Background: the rear bearing of a servo motor fixes the shaft lengthwise, and a brake with a 0.3 mm gap relies on it. Its outer race already rests on a shoulder behind. Design what holds it from the front. Distances run forward from the bearing's front face.
- The bearing is 52 mm across; its outer race's face begins at 44 mm diameter. Everything inside that turns or seals and must stay free.
- The aluminium housing is threaded M56 × 1 from 1.7 to 5.7 mm, with a 56.4 mm relief behind the thread that ends 0.3 mm behind the bearing's front face.
- A brake shim covers the thread's mouth at 5.7 mm.
- The shaft's net push runs from 685 N rearward to 13 N forward, so the part clamps and carries next to no working load.
- It is tightened from the front and must come out again for a bearing change.
- 5,000 a year.

The housing's thread calls for a ring with M56 × 1 on its outside. It is turned from 11SMnPb30 tube, which cuts fast and leaves a clean fine thread; strength is no issue when the ring does little but clamp.

The ring is 5 mm thick, so it ends 0.7 mm short of the shim. After its 0.6 mm chamfer about 2.7 mm of thread engages, enough for a clamping ring, since the heavy push goes to the shoulder.

The 46 mm bore lets it press on the outer race from 46 to 52 mm and keeps it off the seal and the inner race. Four slots, 4 mm wide and 1.5 mm deep, cross the front face for a pronged driver. A hexagon or a projecting rim would have no room there. Thread locker that lets go to the driver secures it.

CAD program (build123d, mm):

```python
"""Bearing retainer. z runs rearward, from the slotted front face at 0 to the bearing's front face at 5."""

from math import acos, sin, tan
from build123d import *

RETAINER_D, RETAINER_T, RETAINER_SLOT, RETAINER_SLOT_DEPTH = 56, 5, 4, 1.5
REAR_STOP_D = 46
UP = (Align.CENTER, Align.CENTER, Align.MIN)


def rounded(corners):
    """Start, middle and end of the arc at each corner of a closed outline; a sharp corner has no middle."""
    points, turns = [Vector(*c[:2]) for c in corners], []
    for k, corner in enumerate(corners):
        here = points[k]
        if len(corner) == 2:
            turns.append((here, None, here))
            continue
        back, on = (points[k - 1] - here).normalized(), (points[(k + 1) % len(points)] - here).normalized()
        half, radius = acos(back.dot(on)) / 2, corner[2]
        turns.append((here + back * radius / tan(half), here + (back + on).normalized() * (radius / sin(half) - radius), here + on * radius / tan(half)))
    return turns


def outline(corners, plane=Plane.XY):
    """A sketch through corners (x, y) or (x, y, radius)."""
    with BuildSketch(plane) as sketch:
        with BuildLine():
            turns = rounded(corners)
            for (start, middle, end), following in zip(turns, turns[1:] + turns[:1]):
                if middle is not None:
                    ThreePointArc(start, middle, end)
                Line(end, following[0])
        make_face()
    return sketch.sketch


def section(corners):
    """Half a section (r, z) of a round piece."""
    return outline(corners, Plane.XZ)


def ring(inner, outer, z0, z1):
    return section([(inner / 2, z0), (outer / 2, z0), (outer / 2, z1), (inner / 2, z1)])


# M56 x 1, with four slots for the driver
bore, rim = REAR_STOP_D / 2, RETAINER_D / 2
with BuildPart() as retainer:
    revolve(ring(2 * bore, 2 * rim, 0, RETAINER_T), Axis.Z)
    chamfer(retainer.edges().filter_by(GeomType.CIRCLE).group_by(SortBy.RADIUS)[-1], 0.6)
    with PolarLocations(0, 2, angular_range=180):
        Box(2 * RETAINER_D, RETAINER_SLOT, RETAINER_SLOT_DEPTH, align=UP, mode=Mode.SUBTRACT)

result = retainer.part
```
